This part carries a robot finger's base joint on the palm. Datum: the joint's axis, x; y to the back, z up.

- Palm top at z −9, with a window 11.6 x 11.5 mm centred at y 0.25, and M2.5 inserts at x ±4.5, y 17.5. Fingers stand 25 mm apart.
- Two steel bearing hubs: spigots 9.06 mm across, 2.5 long; flanges, 15 across, seat at x ±8.5.
- The finger fills x ±5.5 at radius 6.5. It swings 90° toward −y and needs stops at both ends.
- A 0.55 mm tendon, up to 95 N, comes from the back and turns upward round a wheel, 10 across and 2.6 wide, on a 3 mm pin. Wheel centre (−0.5, 0.1, −18.3), axis turned −15.3° about z. A slack tendon must stay on. From the wheel it rises to a pulley on the joint's axis, 13 across and 2.6 wide at x −2, and takes one turn round it at radius 6; both strands need room in front of the pulley.
- A 0.7 mm spring leg points down at x −0.15, y 5.6.
- Touch strips pass at y −7.5, within x ±4.3, and need room behind.

Fifteen a year.

Cheeks, wheel lugs and slanted axis in one piece would take many milling setups, so at fifteen a year I print it in PA12 and ream the bores.

The tendon pulls the wheel backward with up to 95 N. A pilot of 11.3 x 11.2 mm, 3 mm deep, stands in the palm's window and takes that at about 3 MPa, so the two screws in the 3 mm tail only hold the bracket down. The wheel's lugs hang from the pilot. A bridge under the wheel runs 0.3 mm from its rim, less than the tendon's thickness, so a slack tendon can't leave the groove.

The cheeks reach from x 5.8 to 8.5, which leaves the finger 0.3 mm a side. Their 9 mm bores grip the hubs by 0.06 mm. The back edge is square and stops the straight finger; the front slopes at 45° and stops the bent one. Behind the strips the front is cut back to y −6.2. The sole is 24.4 mm wide and clears its neighbour by 0.6 mm.

The model, in CadQuery:

```python
"""Knuckle bracket."""

import math
import cadquery as cq

PALM_TOP = 164
FINGER_Y = -10.5
KNUCKLE_Z = 173
LINK_W = 19
LINK_T = 16
KNUCKLE_RANGE = 90
BARREL_R, GAP, LEAD_IN = 6.5, 0.3, 0.3
PIN_HOLE = 2.95
CORD_D = 0.55
PULLEY_X = -2
STRAND_X = 0.35
FLEXOR_SLOT = 2.2
FLEXOR_SLOT_Y = (-6.6, -3)
KNUCKLE_SPRING = (0.7, 5.6, 4, 35, 7.5)
COIL_GAP, LEG_PLAY = 0.05, 0.3
KNUCKLE_SPRING_X = 1.35
TONGUE = (3.5, 5.5)  # the first link's leaves
BRACKET_CHEEK, HUB_R = (TONGUE[1] + GAP, 8.5), 7.5
HUB_SPIGOT = 9
BRACKET_DROP, BRACKET_T, SOLE_W, SOLE_T = KNUCKLE_Z - PALM_TOP, 3, 24.4, 1.2
BRACKET_BACK, TAIL_END, BRACKET_SCREWS = 9, 29, [(-4.5, 17.5), (4.5, 17.5)]  # M2.5
IDLER_D = 10
IDLER_ROOT = 8
IDLER_W = 2.6
IDLER_R = (IDLER_ROOT + CORD_D) / 2
LUG = (IDLER_W / 2 + GAP, 4)
LUG_R = 3.5
RISE_X, RISE_Y = PULLEY_X + STRAND_X, -4  # where the flexor leaves the idler upward; the idler's rim runs clear of the palm's front wall
KEEPER, KEEPER_T = (235, 285), 1.2  # degrees of the bridge under the idler, which keeps a slack flexor in its groove
DECK_WINDOW, DECK_WINDOW_Y = (11.6, 11.5), -10.25
BRACKET_PILOT_H = 3  # stands in the deck's window and takes the tendon's pull
MOTOR_Y, MOTOR_Z = 11.5, 143.5
STUB_SHOULDER = (5.8, 0.4)
CARRIER_T = 4
SPOOL_ROOT = 10
SPOOL_GROOVE = (1.5, 3.5)
SPOOL_R, SPOOL_Z = (SPOOL_ROOT + CORD_D) / 2, MOTOR_Z + CARRIER_T + STUB_SHOULDER[1]
CORD_Z = SPOOL_Z + sum(SPOOL_GROOVE) / 2
CORD_RUN = MOTOR_Y - FINGER_Y - RISE_Y
IDLER_SKEW = -math.degrees(math.atan(-RISE_X / CORD_RUN) + math.asin(SPOOL_R / math.hypot(RISE_X, CORD_RUN)))  # the idler's plane is tangent to the spool
IDLER_Z = CORD_Z + IDLER_R - KNUCKLE_Z
STRIP_W = 3
STRIP_X = 2.75
KNUCKLE_FOLD = (2 * STRIP_X + STRIP_W, -6.2)  # width and floor
FOLD_PLAY = 0.25
KNUCKLE_RELIEF = 1.6  # the gap that stays behind the strips at the knuckle's stop
CLEAR = {1.6: 1.8, 2: 2.4, 2.5: 2.9, 3: 3.4, 4: 4.5, 6: 6.6}


def sin(angle):
    return math.sin(math.radians(angle))


def cos(angle):
    return math.cos(math.radians(angle))


def tan(angle):
    return math.tan(math.radians(angle))


def both(leaf):
    """A span along x and its mirror image."""
    return [(-leaf[1], -leaf[0]), leaf]


def block(xs, ys, zs):
    return (
        cq.Workplane("XY")
        .box(xs[1] - xs[0], ys[1] - ys[0], zs[1] - zs[0])
        .translate((sum(xs) / 2, sum(ys) / 2, sum(zs) / 2))
    )


def leaf_plate(radius, foot, span):
    """A plate over a span of x, round about the x axis and straight down or up to its foot at z."""
    return (
        cq.Workplane("YZ", origin=(span[0], 0, 0))
        .moveTo(-radius, foot)
        .lineTo(-radius, 0)
        .threePointArc((0, -math.copysign(radius, foot)), (radius, 0))
        .lineTo(radius, foot)
        .close()
        .extrude(span[1] - span[0])
    )


def idler_lugs():
    inner, outer = IDLER_D / 2 + GAP, IDLER_D / 2 + GAP + KEEPER_T
    start, middle, end = [(outer * cos(a), outer * sin(a)) for a in (KEEPER[0], sum(KEEPER) / 2, KEEPER[1])]
    web = cq.Workplane("YZ").lineTo(*start).threePointArc(middle, end).close().extrude(LUG[1], both=True)
    lugs = web.cut(cq.Workplane("YZ").circle(inner).extrude(LUG[0], both=True))
    for span in both(LUG):
        lugs = lugs.union(leaf_plate(LUG_R, -BRACKET_DROP - IDLER_Z, span))
    return lugs.faces(">X").workplane(origin=(0, 0, 0)).cskHole(PIN_HOLE, PIN_HOLE + 2 * LEAD_IN, 90)


inner, outer = BRACKET_CHEEK

# The back is left square and stops the straight joint; the palm side is cut back and stops the bent one.
stop = (
    cq.Workplane("YZ")
    .polyline([(0, 0), (LINK_W, 0), (LINK_W, LINK_W), (-LINK_W, LINK_W), (-LINK_W, -LINK_W * tan(KNUCKLE_RANGE / 2))])
    .close()
    .extrude(LINK_W, both=True)
)
bracket = (
    block((-inner, inner), (-HUB_R, BRACKET_BACK), (-BRACKET_DROP, 0))
    .cut(stop)
    .cut(cq.Workplane("YZ").circle(BARREL_R + GAP).extrude(LINK_W, both=True))
)
for span in both(BRACKET_CHEEK):
    bracket = bracket.union(leaf_plate(HUB_R, -BRACKET_DROP, span))
bracket = bracket.union(block((-SOLE_W / 2, SOLE_W / 2), (-HUB_R, HUB_R), (-BRACKET_DROP, SOLE_T - BRACKET_DROP)))

tail = (
    block((-outer, outer), (BARREL_R - 1, TAIL_END), (-BRACKET_DROP, BRACKET_T - BRACKET_DROP))
    .edges("|Z")
    .fillet(2)
    .faces(">Z")
    .workplane(origin=(0, 0, 0))
    .pushPoints(BRACKET_SCREWS)
    .hole(CLEAR[2.5])
)
pilot = (
    cq.Workplane("XY", origin=(0, DECK_WINDOW_Y - FINGER_Y, -BRACKET_DROP))
    .rect(DECK_WINDOW[0] - GAP, DECK_WINDOW[1] - GAP)
    .extrude(-BRACKET_PILOT_H)
    .faces("<Z")
    .edges()
    .chamfer(LEAD_IN)
)
lugs = (
    idler_lugs()
    .translate((0, IDLER_R, 0))
    .rotate((0, 0, 0), (0, 0, 1), IDLER_SKEW)
    .translate((RISE_X, RISE_Y, IDLER_Z))
)
bracket = bracket.union(tail).union(pilot).union(lugs)

# hub spigots
bracket = bracket.cut(cq.Workplane("YZ").circle(HUB_SPIGOT / 2).extrude(outer, both=True))

# hole for the leg of the knuckle's spring
wire_d, spring_y, coils, _, leg = KNUCKLE_SPRING
leg_x = KNUCKLE_SPRING_X - coils * (wire_d + COIL_GAP) / 2
bracket = bracket.cut(
    cq.Workplane("XY", origin=(leg_x, spring_y, 0)).circle((wire_d + LEG_PLAY) / 2).extrude(-(leg + 0.5))
)

# room for both strands in front of the knuckle's pulley
bracket = bracket.cut(
    block(
        (PULLEY_X - FLEXOR_SLOT / 2, PULLEY_X + FLEXOR_SLOT / 2),
        FLEXOR_SLOT_Y,
        (-BRACKET_DROP - BRACKET_PILOT_H, 0),
    )
)

# room for the strips behind their backing
wide, fold_floor = KNUCKLE_FOLD
fold_span = (-wide / 2 - FOLD_PLAY, wide / 2 + FOLD_PLAY)
relief = block(fold_span, (-LINK_T, 0), (-KNUCKLE_RELIEF / 2, KNUCKLE_RELIEF / 2)).rotate(
    (0, 0, 0), (1, 0, 0), KNUCKLE_RANGE / 2
)
bracket = bracket.cut(relief).cut(block(fold_span, (-LINK_T, fold_floor), (-BRACKET_DROP, 0)))

result = bracket
```
